Each main rotor blade is twisted by a push-pull link; this lever joins the link to the blade's grip. Datum: the centre of the blade's flap bearing; x outboard along the blade, y towards the trailing edge.

The grip has a flat side at y −35 with two M10 threads at x 108 and 138, z 0. The link's ball must sit at x 0, y −132, so that flapping does not change the pitch. It is held by an M10 bolt along y, and its inner face is 13 mm from the ball's centre.

The hub's arm lies between: its side is at y −79, its end at x 32, and it is 40 mm thick. The blade swings ±8° in lag.

The blade's twisting moment is 150 N m, reversing at each turn, about seven times a second. Salt air. Fifteen a year.

A straight lever would hit the hub, so this one goes round it: out from the grip beyond the hub's end, then back to x 0. With the blade straight, its inner edge is 18 mm from the hub's side.

The link pulls with 150 N m / 0.132 m = 1.1 kN. Throughout, the lever is 26 mm thick. It is weakest in the foot, at the first grip screw: without the dowels' help, 1.1 kN × 108 mm / 2,100 mm³ = 57 MPa of bending, with about 40 MPa of shear from torsion. Static strength is ample, but the load reverses seven times a second, so the hole needs a fatigue test. Radii of 14 mm inside and 34 mm outside ease the bend. The inner corner at the foot has only 6.5 mm, to leave room for the screw's head, so the fatigue test must cover it too.

I mill it from 7075-T6; at fifteen a year a forging die makes no sense. Salt air pits this alloy, so the lever is painted. A 20 mm foot takes the two grip screws and two dowels, and a 22 mm thick end is tapped M10 for the ball.

The joint to watch is at the grip: with screws only 30 mm apart, each would take about 5 kN sideways. They stand in 10.5 mm holes, so on their own they hold the lever only by friction, and an M10 screw of class 8.8 gives about 30 kN × 0.15 = 4.5 kN. Slipping at each turn would work the screws loose, and the blade would lose its control. So two 8 mm dowels along y, 24 mm long, stand 12 mm deep in lever and grip, at x 79 and 123, z 0; these take at most about 3 kN each, without help from friction. Their holes are reamed for a light press fit, 13 mm deep so that the dowels don't bottom, and the fatigue test must cover them too. I ask the grip's designer for the same two holes in its flat side.

The part in CadQuery (millimetres):

```python
"""Pitch horn."""

import cadquery as cq

HORN_Y = -119
HORN_BOLTS = (108, 138)
HORN_DOWELS = (79, 123)  # they keep the horn from slipping on the grip

# x, y, radius
corners = [(66, -35, 3), (66, -97, 14), (-15, -97, 6), (-15, HORN_Y, 6), (92, HORN_Y, 34), (92, -55, 6.5), (152, -55, 3), (152, -35, 3)]

horn = cq.Workplane("XY").polyline([(x, y) for x, y, r in corners]).close().extrude(13, both=True)
for x, y, r in corners:
    horn = horn.edges(cq.selectors.NearestToPointSelector((x, y, 0))).fillet(r)

grip_face = cq.Workplane("XZ", origin=(0, -35, 0))
horn = (
    horn.copyWorkplane(grip_face)
    .pushPoints([(x, 0) for x in HORN_BOLTS])
    .circle(10.5 / 2)
    .cutBlind(20)
    .copyWorkplane(grip_face)
    .pushPoints([(x, 0) for x in HORN_DOWELS])
    .circle(8 / 2)
    .cutBlind(13)  # reamed for a light press fit
    .copyWorkplane(cq.Workplane("XZ", origin=(0, HORN_Y, 0)))
    .circle(10 / 2)
    .cutBlind(-22)
)

result = horn
```
